Cables run through the middle of a robot's wrist joint, past a spinning motor shaft. They need a guard that turns with the output and also drives the output's angle sensor. Distances are from the tool mounting face, along the axis.
- The output disc has an 11.0 mm bore from 2 to 9.35 mm. The guard is fixed here.
- The gear's plastic hub turns with the disc and has an 11.1 mm bore from 11.5 to 20.5 mm. The guard goes in through it, from the rear.
- The motor shaft around it has a 12 mm bore and turns at up to 375 rpm.
- The sensor's hub has an 11.12 mm bore and ends at 67.1 mm. A sprung flat in it, 5 mm from the axis, lies between 64.1 and 66.8 mm. The sensor must pull off to the rear.
- The largest plug to pass through is 8 × 2 mm.
- The cables turn aside at 74.5 mm.
- 200 a year.

The plug sets the bore: its diagonal is 8.25 mm, so I take 8.5 mm. The motor shaft sets the outside. At 11.03 mm the tube keeps nearly 0.5 mm from the shaft all round, and the same diameter gives a 0.03 mm press fit in the output disc, which a knurl there tightens. The knurl may measure 11.08 mm at most, since it has to pass the gear's 11.1 mm bore on its way in. One diameter therefore serves the whole length.

The tube is 67.5 mm long, from the tool face to just past the sensor's hub. Over its last 5.5 mm a flat, 5 mm from the axis, turns the hub and lets it slide off to the rear. The wall is 1.27 mm, and 0.75 mm at the flat, where only the sensor's small drag acts.

I turn it from drawn aluminium tube, knurl its front end and mill the flat. Both ends have 0.3 mm chamfers, so that they don't cut the cables.

CAD program (FreeCAD, mm):

```python
"""Centre tube 80. The tool mounting face lies at z = -1, and z runs to the rear."""

import FreeCAD as App
import Part
from FreeCAD import Vector

PRESS = 0.03
FRONT, CARRIER = -1, 51
TUBE_D, TUBE_BORE, TUBE_END, TUBE_FLAT, TUBE_FLAT_L = 11, 8.5, 15.5, 5, 5.5


def sleeve(r0, r1, z0, z1, edge):
    """The section of a plain ring."""
    points = [
        (r0 + edge, z0), (r1 - edge, z0),
        (r1, z0 + edge), (r1, z1 - edge),
        (r1 - edge, z1), (r0 + edge, z1),
        (r0, z1 - edge), (r0, z0 + edge),
    ]
    return Part.Face(Part.makePolygon([Vector(r, 0, z) for r, z in points + points[:1]]))


tail = CARRIER + TUBE_END
section = sleeve(TUBE_BORE / 2, (TUBE_D + PRESS) / 2, FRONT, tail, 0.3)
tube = section.revolve(Vector(0, 0, 0), Vector(0, 0, 1), 360)
flat = Part.makeBox(TUBE_D - TUBE_FLAT, 2 * TUBE_D, TUBE_FLAT_L,
                    Vector(TUBE_FLAT, -TUBE_D, tail - TUBE_FLAT_L))

result = tube.cut(flat)
Part.show(result)
```
